Inside a servo motor's rear cover, this part holds an encoder's light source and circuit board in line with the shaft, at up to about 100 °C. Heights are from the rear shield's face, angles from the right. The shield offers a 20 mm centring hole, a 48.5 mm recess and two M3 threads at 19.5 mm radius, at 0° and 180°. A 12 mm shaft turns in the middle, then a hub up to 18 mm across and a 34 mm disc from 11.25 to 12.25 mm high. The LED, with a 5.5 mm rim, seats at 4.5 mm height, 14.5 mm below the axis. The board, 47 mm across, lies at 13.4 mm, with screws at 20.4 mm radius at 90°, 210° and 330° and 1.5 mm locating holes at 110° and 290°. A key must reach the hub at 45° and 135°, 6.8 mm up. Yearly need: 60,000.

Light source and board must share one centre, so one moulding locates both. PBT with 30% glass keeps its shape at 100 °C.

A pilot 19.6 mm across has six small ribs that measure 20.06 mm over their tips. They crush as it enters the 20 mm hole and take out the play. The floor is 2 mm thick, with a 13 mm hole round the shaft.

Three posts carry the board and pass 1 mm outside the disc. Two curved walls, 1.6 mm thick, stiffen them and leave the sides open at 45° and 135° for the key. Two 1.45 mm dowels place the board, so its screws only hold.

The M3 bosses are 4 mm high and bored for metal sleeves, because plastic under a screw head would creep when hot. The LED drops into a round socket slotted for its legs. Pins from both mould halves core the posts.

CAD program (OpenSCAD, mm):

```openscad
// Encoder base.

$fn = 192;
eps = 0.01;

BOND = 0.04;
LEAD_IN = 0.5;
EDGE = 0.3;
DRAFT_PLASTIC = 0.7;
COVER_Z = 97.2;
SHIELD_HOLE = 20;
BOARD_T = 1.6;
BASE_D = 47.5;
BASE_T = 2;
BASE_H = 13.4;
BASE_HOLE = 13;
// ribs on the pilot, tight by so much on the diameter
BASE_PILOT_H = 1.5;
BASE_PILOT_PLAY = 0.4;
CRUSH_RIBS = 6;
CRUSH_R = 0.4;
CRUSH = 0.06;
// middle and span of each wall; a key reaches the hub's screws between them
BASE_WALL = 1.6;
BASE_WALLS = [[90, 60], [270, 136]];
BASE_SCREW_R = 19.5;
BASE_BOSS_D = 8;
LIMITER_D = 5;
LIMITER_L = 4;
BASE_POST_R = 20.4;
BASE_POST_D = 4.8;
BASE_POSTS = 3;
BASE_POST_HOLE = 1.8;
BASE_POST_DEPTH = 6.5;
DOWEL_ANGLE = 110;
DOWEL_D = 1.45;
TRACK_R = 14.5;
LED_RIM = 5.5;
LED_Z = 101.7;
LED_PITCH = 2.54;

r = BASE_D / 2;
seat = LED_Z - COVER_Z;


module circle_of(radius, count, first = 0) {
    for (k = [0 : count - 1])
        rotate(first + 360 * k / count)
            translate([radius, 0, 0])
                children();
}

module base_screws() circle_of(BASE_SCREW_R, 2) children();
module board_screws() circle_of(BASE_POST_R, BASE_POSTS, 90) children();
module dowels() circle_of(BASE_POST_R, 2, DOWEL_ANGLE) children();

// a round pin that narrows upwards by the taper
module drafted(radius, h, taper = DRAFT_PLASTIC) {
    cylinder(h = h, r1 = radius, r2 = radius - h * tan(taper));
}

// an upright wall along an arc, with round ends
module arc_wall(radius, width, h, middle, span) {
    d = h * tan(DRAFT_PLASTIC);
    rotate(middle - span / 2)
        rotate_extrude(angle = span)
            polygon([
                [radius - width / 2, 0],
                [radius + width / 2, 0],
                [radius + width / 2 - d, h],
                [radius - width / 2 + d, h]
            ]);
    for (a = [middle - span / 2, middle + span / 2])
        rotate(a)
            translate([radius, 0, 0])
                drafted(width / 2, h);
}

// The holes in the posts: the screws' pilot holes, and the coring from below.
module base_post_pins() {
    floor_z = BASE_H - BASE_POST_DEPTH;
    board_screws() {
        translate([0, 0, floor_z])
            drafted(BASE_POST_HOLE / 2 - 0.05, BASE_POST_DEPTH + eps, -0.6);
        translate([0, 0, floor_z - 1.2])
            mirror([0, 0, 1])
                drafted(BASE_POST_HOLE / 2 + 0.2, floor_z - 1.2 + eps, -0.6);
    }
}

module plate() {
    linear_extrude(BASE_T)
        difference() {
            circle(r);
            circle(BASE_HOLE / 2);
        }
}

module pilot() {
    translate([0, 0, -BASE_PILOT_H])
        linear_extrude(BASE_PILOT_H + eps)
            difference() {
                union() {
                    circle((SHIELD_HOLE - BASE_PILOT_PLAY) / 2);
                    circle_of((SHIELD_HOLE + CRUSH) / 2 - CRUSH_R, CRUSH_RIBS)
                        circle(CRUSH_R);
                }
                circle(SHIELD_HOLE / 2 - BASE_WALL);
            }
}

module dowel() {
    h = BOARD_T + LEAD_IN;
    translate([0, 0, BASE_H - LEAD_IN]) {
        translate([0, 0, -eps])
            cylinder(h = h - EDGE + eps, r = DOWEL_D / 2);
        translate([0, 0, h - EDGE])
            cylinder(h = EDGE, r1 = DOWEL_D / 2, r2 = DOWEL_D / 2 - EDGE);
    }
}

module led_socket() {
    translate([0, -TRACK_R, 0])
        difference() {
            translate([0, 0, BASE_T])
                drafted(LED_RIM / 2 + 1.3, seat + 1.5 - BASE_T);
            translate([0, 0, seat])
                cylinder(h = 2, r = LED_RIM / 2 + BOND);
            hull()
                for (y = [-3, 0])
                    translate([0, y, BASE_T - eps])
                        drafted((LED_PITCH + 1) / 2, seat + eps, -DRAFT_PLASTIC);
        }
}


difference() {
    union() {
        plate();
        // a pilot with crush ribs centres it in the rear shield; the screws bear on metal sleeves in two bosses
        pilot();
        translate([0, 0, BASE_T])
            base_screws()
                drafted(BASE_BOSS_D / 2, LIMITER_L - BASE_T);
        // two walls stiffen the three posts that carry the board; two dowels on ribs locate it
        translate([0, 0, BASE_T]) {
            for (wall = BASE_WALLS)
                arc_wall(r - BASE_WALL / 2 - 0.1, BASE_WALL, BASE_H - BASE_T - LEAD_IN, wall[0], wall[1]);
            dowels()
                hull()
                    for (x = [0, 2])
                        translate([x, 0, 0])
                            drafted(1, BASE_H - BASE_T - LEAD_IN);
            board_screws()
                drafted(BASE_POST_D / 2, BASE_H - BASE_T);
        }
        dowels() dowel();
        // socket for the LED, slotted for its legs
        led_socket();
    }
    base_screws()
        translate([0, 0, -eps])
            cylinder(h = LIMITER_L + 2 * eps, r = LIMITER_D / 2 - BOND);
    base_post_pins();
}
```
